- Front cover of a humanoid robot's lower leg, from the knee almost to the ankle; 1,000 a year, for left and right legs.
- Datum: knee axis; x forward, z up, y across.
- Frame: flat spots at x = 22, y = 0, z = -70 and -312, each with a 3.4 mm hole that can be reached only from behind.
- Thigh: ends in a round of 49 mm radius about the knee axis. Above the axis its front stands farther out, with a slot 62 mm wide for a knee cap. The knee bends from -5° to 140°.
- In the frame: two drives in bosses of 47 mm radius, centred at x = -3, z = -146 and x = -11, z = -240. With their cranks' hubs they reach y = ±47.
- Calf cover: its front edge stands at x = -37, from z = -122 to -198.
- The ankle's rods move behind the lower drive, and as the ankle bends, the upper drive's rod swings forward past the lower drive's side, so that side stays open.
- No screws should show from the front. It gets knocks from drum and stand.

With no screws allowed in front, the cover has two bosses inside, about 30 mm long above and 20 below, that stand on the frame's flat spots. Thread-forming screws come through the frame from behind.

It is one shell of PC-ABS, moulded and painted, with 2.5 mm walls against knocks. It leaves its core forward. At its widest it measures 112 mm, which puts its inner faces at about y = ±53, clear of the cranks.

The side edges follow what lies behind. Round the upper drive they reach back to x = -36, 1 mm from the calf cover. Below it they sweep forward to about x = 21 to 24, and leave the rods free.

At the top the shell runs 20 mm above the knee axis as a knee cap. It is cut out to 51 mm radius about that axis, so the thigh's round end turns inside it with 2 mm to spare.

Left and right halves are alike, and one mould serves both legs.

CAD program (build123d, mm):

```python
"""Shin cover."""

import math
from bisect import bisect
from collections import namedtuple
from dataclasses import dataclass, replace
from functools import cache
from itertools import accumulate
from build123d import *

WAY = {"x": Vector(1, 0, 0), "y": Vector(0, 1, 0), "z": Vector(0, 0, 1)}
X, Y, Z = WAY.values()
SKETCH_PLANE = {"x": Plane.YZ, "y": Plane.XZ, "z": Plane.XY}
BOTH = (1, -1)
FAR = 400


def polar(radius, angle, about=(0, 0)):
    return about[0] + radius * math.cos(math.radians(angle)), about[1] + radius * math.sin(math.radians(angle))


def facing(at, way, x_dir=None):
    """A place whose z axis points along way."""
    return Location(Plane(at, x_dir=x_dir, z_dir=way))


def closed(arcs):
    """The face inside arcs (start, middle, end) and corners, joined by straight lines."""
    edges = [Edge.make_three_point_arc(*arc) for arc in arcs if len(arc) == 3]
    edges += [Edge.make_line(a[-1], b[0]) for a, b in zip(arcs, arcs[1:] + arcs[:1]) if (a[-1] - b[0]).length > 1e-6]
    return Face(Wire(edges))


def outline(*corners):
    """A sketch through corners (u, v) or (u, v, radius)."""
    points, arcs = [Vector(*c[:2]) for c in corners], []
    for k, (corner, p) in enumerate(zip(corners, points)):
        if len(corner) == 2:
            arcs.append([p])
            continue
        a, b = (points[k - 1] - p).normalized(), (points[(k + 1) % len(points)] - p).normalized()
        half, r = math.radians(a.get_angle(b)) / 2, corner[2]
        arcs.append([p + a * (r / math.tan(half)), p + (a + b).normalized() * (r / math.sin(half) - r), p + b * (r / math.tan(half))])
    return closed(arcs)


def disc(d, at=(0, 0)):
    return Face(Wire.make_circle(d / 2, Plane(origin=(*at, 0))))


def laid(axis, level, sketch):
    """The sketch square to an axis: its (u, v) are (y, z), (x, z) or (x, y)."""
    return sketch.moved(Pos(WAY[axis] * level) * Location(SKETCH_PLANE[axis]))


def prism(axis, start, end, sketch):
    return Solid.extrude(laid(axis, start, sketch), WAY[axis] * (end - start))


def half_section(profile):
    return laid("y", 0, outline(*[(d / 2, *rest) for d, *rest in profile]))


PITCH = {2: 0.4, 2.5: 0.45, 3: 0.5, 4: 0.7, 5: 0.8, 6: 1, 8: 1.25}  # ISO 261
CLEARANCE = {2: 2.4, 2.2: 2.6, 2.5: 2.9, 2.9: 3.4, 3: 3.4, 4: 4.5, 5: 5.5, 6: 6.6, 8: 9}  # ISO 273


class Screws(namedtuple("Screws", "kind d length grip seats")):
    """A set of like screws. Each seat lies under a head, with z pointing out; the thread begins at grip below it."""

    def at(self, place):
        return self._replace(seats=[place * s for s in self.seats])

    def sided(self, side):
        """The same, or their mirror image."""
        flip = lambda v: Vector(v.X, side * v.Y, v.Z)
        return self._replace(seats=[facing(flip(s.position), flip(Plane(s).z_dir)) for s in self.seats])

    @property
    def depth(self):
        return self.length + math.ceil(3 * PITCH[self.d]) / 2

    def threads(self):
        ends = [[tuple((s * Pos(0, 0, -z)).position) for z in (self.grip, self.depth)] for s in self.seats]
        return [{"male": False, "d": self.d, "pitch": PITCH[self.d], "from": a, "to": b} for a, b in ends]


def screws(kind, d, length, grip, way, points):
    return Screws(kind, d, length, grip, [facing(p, way) for p in points])


DRAFT, EDGE_DRAFT = math.tan(math.radians(1.5)), math.tan(math.radians(0.8))


def faired(rows, count=240):
    """Rows at fine, even steps on curves that pass through the given ones without overshooting."""
    steps = [math.hypot(b[0] - a[0], max(abs(v - u) for u, v in zip(a[1:4], b[1:4]))) for a, b in zip(rows, rows[1:])]
    rates = [[(v - u) / h for u, v in zip(a, b)] for a, b, h in zip(rows, rows[1:], steps)]
    slopes = [rates[0], *([2 * p * q / (p + q) if p * q > 0 else 0 for p, q in zip(a, b)] for a, b in zip(rates, rates[1:])), rates[-1]]
    run, out = [0, *accumulate(steps)], []
    for i in range(count + 1):
        k = min(bisect(run, s := run[-1] * i / count), len(steps)) - 1
        t, h = (s - run[k]) / steps[k], steps[k]
        out.append([(1 + 2 * t) * (1 - t) ** 2 * a + t * (1 - t) ** 2 * h * p + t * t * (3 - 2 * t) * b + t * t * (t - 1) * h * q
                    for a, b, p, q in zip(rows[k], rows[k + 1], slopes[k], slopes[k + 1])])
    return out


def inset(rows, wall, shut):
    """The rows of the room inside a wall; it stops short of a shut end and runs past an open one."""
    fine = faired(rows)
    stations = [r[0] for r in fine]

    def size(t, column):
        k = min(max(bisect(stations, t), 1), len(fine) - 1)
        f = min(max((t - stations[k - 1]) / (stations[k] - stations[k - 1]), 0), 1)
        return fine[k - 1][column] + f * (fine[k][column] - fine[k - 1][column])

    ball, pick = [polar(wall, a) for a in range(0, 181, 10)], min if wall > 0 else max
    first, last = stations[0] + (wall if shut[0] else -1), stations[-1] - (wall if shut[1] else -1)
    along = [first + (t - stations[0]) * (last - first) / (stations[-1] - stations[0]) for t in stations[::6]]
    return [(t, *(s * pick(s * size(t + a, c) - b for a, b in ball) for c, s in ((1, -1), (2, 1), (3, 1))), size(t, 4)) for t in along]


def arch(u0, u1, high, fullness, spans):
    """Points at even steps on half a superellipse that leans in by the draft."""
    half, turns = (u1 - u0) / 2, [k * math.pi / 400 for k in range(401)]
    rise = [math.sin(t) ** (2 / fullness) if 0 < k < 400 else 0 for k, t in enumerate(turns)]
    fine = [(u0 + half + (half - DRAFT * high * r) * math.copysign(abs(math.cos(t)) ** (2 / fullness), math.cos(t)), high * r)
            for t, r in zip(turns, rise)]
    run, points = [0, *accumulate(map(math.dist, fine, fine[1:]))], []
    for k in range(spans + 1):
        i = min(bisect(run, s := run[-1] * k / spans), 400)
        points.append([a + (b - a) * (s - run[i - 1]) / (run[i] - run[i - 1]) for a, b in zip(fine[i - 1], fine[i])])
    return points, run[-1] / spans


@cache
def skin(axes, parting, rows, wall=0, shut=(False, False), sections=18):
    """Half a limb, lofted through rows (along, across from, across to, crest, fullness) on its parting plane.
    axes names the three directions, as "zxy". With wall: the room inside."""
    along, across, up = (WAY[a] for a in axes)
    out, past = up * math.copysign(1, rows[0][3] - parting), bool(wall)
    boxy = min(r[4] for r in rows) > 4.5 or max(r[4] for r in rows) > 6
    rows, wires = [(*r[:3], abs(r[3] - parting), r[4]) for r in rows], []
    for t, u0, u1, high, fullness in faired(inset(rows, wall, shut) if wall else rows, sections):
        flat, span = arch(u0, u1, high + past, fullness, 18 if boxy else 10)
        rise = out + along * EDGE_DRAFT * (1 - 2 * (t - rows[0][0]) / (rows[-1][0] - rows[0][0]))
        points = [along * t + across * u + up * parting + rise * (v - past) for u, v in flat]
        ways = [(rise * s - across * DRAFT) * span for s in BOTH]
        curve = Edge.make_spline(points, ways, parameters=list(range(len(points))), scale=False)
        wires.append(Wire([curve, Edge.make_line(points[-1], points[0])]))
    return Solid.make_loft(wires)


WALL = 2.5
WELL_BORE, WELL_WALL, WELL_FLOOR, WELL_DRAFT = 6.4, 1.5, 2, math.tan(math.radians(1))
BOSS_PILOT = {2.2: 1.75, 2.9: 2.3}  # for thread-forming screws


def taper(place, d, start, length, draft=WELL_DRAFT):
    return Solid.make_cone(d / 2, d / 2 + draft * length, length, Plane(place * Pos(0, 0, start)))


@dataclass
class Moulding:
    """A cover: its outer body, the room in it, and the plane of its rim, whose normal is the way it leaves the core."""
    outer: Solid
    room: Solid
    parting: Plane
    trims: tuple = ()  # cut away from outside
    notches: tuple = ()  # open toward the rim
    wells: tuple = ()  # screws that go in from outside
    bosses: tuple = ()  # screws that go in from behind
    pads: tuple = ()  # stand into the room
    tabs: tuple = ()  # reach over the rim into the next cover
    well_bore: float = WELL_BORE

    def raised(self, *bumps):
        with BuildPart() as body:
            for solid in (self.outer, *bumps):
                add(solid, clean=False)
        return replace(self, outer=body.part.solid())

    def posts(self):
        def boss(d, deep):
            profile = [(0, -deep), (BOSS_PILOT[d] - 0.1, -deep), (BOSS_PILOT[d] + 0.15, 0), (2 * d, 0), (2 * d + 1.3, -60), (0, -60)]
            return Solid.revolve(half_section(profile), 360, Axis.Z)

        return [*self.pads,
                *(taper(p, self.well_bore + 2 * WELL_WALL, -WELL_FLOOR, 130) for s in self.wells for p in s.seats),
                *(boss(s.d, s.length - s.grip + 1).moved(p * Pos(0, 0, -s.grip)) for s in self.bosses for p in s.seats)]

    def well_holes(self):
        shape = lambda d: [(0, -3), (d, -3), (d, 0), (self.well_bore, 0), (self.well_bore + 260 * WELL_DRAFT, 130), (0, 130)]
        return [Solid.revolve(half_section(shape(CLEARANCE[s.d])), 360, Axis.Z).moved(p) for s in self.wells for p in s.seats]

    def hollow(self):
        with BuildPart() as core:
            add(self.room, clean=False)
            for post in self.posts():
                add(post, mode=Mode.SUBTRACT, clean=False)
        return core.part

    def part(self):
        hollow = self.hollow()
        with BuildPart() as cover:
            add(self.outer, clean=False)
            for cut in (hollow, *self.well_holes(), *self.trims, *self.notches):
                add(cut, mode=Mode.SUBTRACT, clean=False)
            for tab in self.tabs:
                add(tab, clean=False)
        return cover.part


def half_shell(axes, parting, rows, wall=WALL, shut=(False, False), sections=18, **features):
    up = WAY[axes[2]]
    return Moulding(skin(axes, parting, rows, 0, shut, sections), skin(axes, parting, rows, wall, shut, sections),
                    Plane(up * parting, z_dir=up * (rows[0][3] - parting)), **features)


KNEE_R = 49
SHIN_SEAM = -38
SHIN = ((-342, -27, 27, 40, 3), (-305, -38, 38, 45, 3.2), (-250, -53.5, 53.5, 50, 3.9), (-190, -55, 55, 54, 4.2), (-140, -56, 56, 56, 4.4),
        (-90, -55, 55, 55, 3.8), (-42, -52, 52, 57, 3.2), (-5, -48, 48, 62, 3), (20, -46, 46, 56, 3))
SHIN_LINE = ((-60, 40), (40, 40), (40, 0), (8, -49), (-20, -57, 20), (-36, -82, 20), (-36, -166, 50), (6, -198, 40), (21, -232, 60),
             (24, -350), (-60, -350))
SHIN_SCREWS = screws("Tapping", 2.9, 13, 4, -X, [(18, 0, -70), (18, 0, -312)])


def shin_cover():
    behind = prism("y", -FAR, FAR, outline(*SHIN_LINE[::-1]) + disc(2 * KNEE_R + 4))
    behind -= taper(SHIN_SCREWS.seats[-1], 12, -12, 12)  # it spares the boss
    return half_shell("zyx", SHIN_SEAM, SHIN, notches=(behind,), bosses=(SHIN_SCREWS,))


result = shin_cover().part()
```
